Lower half of a drone's plug-in battery case, 15,000 a year. Datum: x = 0 at the end cap's open edge, forward positive; z = 0 on the bay's floor.

Four pouch cells, 127.5 x 48.8 x 8.9 mm and 468 g together, lie flat from x = -0.8. The bay has rails at y = ±26.65, 3 mm high, and ends at x = 129.9. The lid meets you at z = 25, with notches 8 mm wide and 2.8 deep at x = 20, 46, 72 and 98 on each side.

The cap encloses x below 0. It has side windows at x = -12.8 to -10, z = 7.8 to 16, a circuit board at x = -9, and tunnels outside y = ±19.1 near the floor. Its socket's flange, ±16 mm wide with its front at x = -2, must stay put when the pack is unplugged. Above z = 19.2 the cap is 60.6 mm wide inside, and its mouth must be closed.

Hard landings reach 3 g. A failing cell mustn't set the case alight.

A case round lithium cells should not feed a fire, so the material is PC-ABS of class V0. It is moulded with 1.1 mm walls, because every millimetre goes to the cells. In a 3 g landing they press on the floor with 0.468 x 9.81 x 3 = 14 N, which the bay's floor carries.

Class V0 means that the plastic goes out within 10 s once a small flame is taken away, and the grade must hold that class at 1.1 mm. A failing cell burns hotter and longer, and bare walls wouldn't keep the case from catching fire. So floor and walls are lined with 0.3 mm mica sheet round the cells, where 0.6 mm is free on each side. The cheeks stay bare, because they must bend as they snap in. One more sheet, slotted for the leads, stands across the cells' rear ends and shields the cheeks and the cap; 0.8 mm is free for it there. The tray's sheets weigh about 10 g together. The cells stand 12 mm higher than the tray, so the lid's designer is asked for the same 0.3 mm lining on its roof and walls. The sheets under and over the cells take 0.6 of the 3 mm that they have to swell, and the cells' maker must confirm that 2.4 mm will do. A burn test of the whole case with a failing cell must show that the lining is enough.

The sides lean in by 0.6° toward the floor. That is the mould's draft, and it leaves about 0.5 mm at each rail.

Two cheeks reach 13 mm into the cap. Barbs on them, 0.8 mm proud, snap into its windows and hold while the adhesive cures. Between the tunnels the floor runs on to just short of the circuit board.

Two small skirts hang from the floor in front of the socket's flange, so unplugging pulls on the tray and not on solder joints. Wings at the upper corners close the wider part of the cap's mouth as far up as the lid.

Eight tongues, 7.8 mm wide and 2.4 mm high, enter the lid's notches and place it lengthwise for bonding. The notches go right through the lid's wall and don't hold it sideways, so a jig must keep the walls flush while the adhesive cures.

The part in CadQuery (millimetres):

```python
"""Battery tray. Its cheeks snap into the cap and are bonded there. Floor, skirts and wings shut the cap's mouth, and the skirts hold the socket in. The brief's datum lies at x = -56, z = 63 here."""

import math
import cadquery as cq

FLOOR = 63
STEP_X = -56
RIB_DRAFT = 0.55
PACK_X, PACK_Y, PACK_SPLIT, PACK_WALL = (STEP_X - 1.7, 73), 26.4, 88, 1.1
CAP_Y, CAP_Z, CAP_WALL = (27.8, 31.5), (55.9, 81, 104.3), 1.2
CHEEK_X = -69
CHEEK_Z = (64.4, 78.8)
BARB_X = -66
BARB_Z = 71
TUNNEL_Y, SOCKET_Y, SOCKET_FLANGE = (19, 20.2, 24.6), 13.5, (-58, 16)
PACK_BOARD_AT = (-65, 79)


def rise(angle):
    return math.tan(math.radians(angle))


def rect(x0, x1, y0, y1):
    return [(x0, y0), (x1, y0), (x1, y1), (x0, y1)]


def prism(points, z0, z1, draft=0):
    """The outline stands at z0 and narrows toward z1 by the draft."""
    return cq.Workplane("XY", origin=(0, 0, z0)).polyline(points).close().extrude(z1 - z0, taper=draft)


def pair(shape):
    """A feature on the left and its mirror image on the right."""
    return shape.mirror("XZ", union=True)


def pack_rim(z, inset):
    """The pack's outline at z, moved inward by inset."""
    x0, x1, y, r = CHEEK_X - 3 + inset, PACK_X[1] - inset, PACK_Y - inset, 3 - inset
    return (
        cq.Workplane("XY", origin=(0, 0, z))
        .moveTo(x0, -y)
        .lineTo(x1 - r, -y)
        .tangentArcPoint((x1, r - y), relative=False)
        .lineTo(x1, y - r)
        .tangentArcPoint((x1 - r, y), relative=False)
        .lineTo(x0, y)
        .close()
        .val()
    )


def pack_half(inset=0):
    """From the split to the floor; open toward the cap."""
    lean = (PACK_SPLIT - FLOOR) * rise(0.6)
    rows = [
        (PACK_SPLIT + bool(inset), inset),
        (FLOOR + 1 + inset * 0.6, inset + lean),
        (FLOOR + inset, inset + lean + 1 - inset * 0.4),
    ]
    return cq.Workplane(obj=cq.Solid.makeLoft([pack_rim(*row) for row in rows], True))


def pack_end():
    """The leaning cut that opens the end of the cheeks."""
    depth = (PACK_SPLIT - FLOOR) * 1.1
    return (
        cq.Workplane("XZ")
        .polyline([
            (CHEEK_X - 20, PACK_SPLIT),
            (CHEEK_X, PACK_SPLIT),
            (CHEEK_X + depth * rise(0.6), PACK_SPLIT - depth),
            (CHEEK_X - 20, PACK_SPLIT - depth),
        ])
        .close()
        .extrude(40, both=True)
    )


PACK_TONGUES = range(-36, 45, 26)


def above_cheeks():
    return prism(rect(CHEEK_X - 9, PACK_X[0], -40, 40), CHEEK_Z[1], PACK_SPLIT + 1)


def under_cheeks():
    """Room for the cap's tunnels and for the battery board."""
    floor = TUNNEL_Y[0] - 0.1
    half = [(CHEEK_X - 9, 40), (STEP_X + 0.1, 40), (STEP_X + 0.1, floor), (PACK_BOARD_AT[0] + 0.2, floor)]
    return prism(half + [(x, -y) for x, y in reversed(half)], 50, CHEEK_Z[0])


# lined with 0.3 mm mica sheet round the cells; the cheeks stay bare
tray = pack_half().cut(pack_half(PACK_WALL)).cut(pack_end())
tray = tray.cut(above_cheeks()).cut(under_cheeks())

barb = [(CHEEK_X + 0.4, PACK_Y - 0.6), (CHEEK_X + 0.4, PACK_Y - 0.2), (BARB_X - 0.6, PACK_Y + 0.7), (BARB_X, PACK_Y + 0.7), (BARB_X, PACK_Y - 0.6)]
tray = tray.union(pair(prism(barb, CHEEK_Z[1], BARB_Z, RIB_DRAFT)))

skirt = rect(SOCKET_FLANGE[0] + 0.05, STEP_X - 0.3, SOCKET_Y + 0.1, TUNNEL_Y[0] - 0.1)
tray = tray.union(pair(prism(skirt, FLOOR, CAP_Z[0] + CAP_WALL + 0.2, RIB_DRAFT)))

wing = rect(PACK_X[0], STEP_X - 0.3, PACK_Y - 0.5, CAP_Y[1] - CAP_WALL - 0.15)
tray = tray.union(pair(prism(wing, PACK_SPLIT, CAP_Z[1] + CAP_WALL + 0.4, RIB_DRAFT)))

for x in PACK_TONGUES:
    tongue = rect(x - 3.9, x + 3.9, PACK_Y - PACK_WALL + 0.02, PACK_Y - 0.12)
    tray = tray.union(pair(prism(tongue, PACK_SPLIT, PACK_SPLIT + 2.4)))

result = tray
```
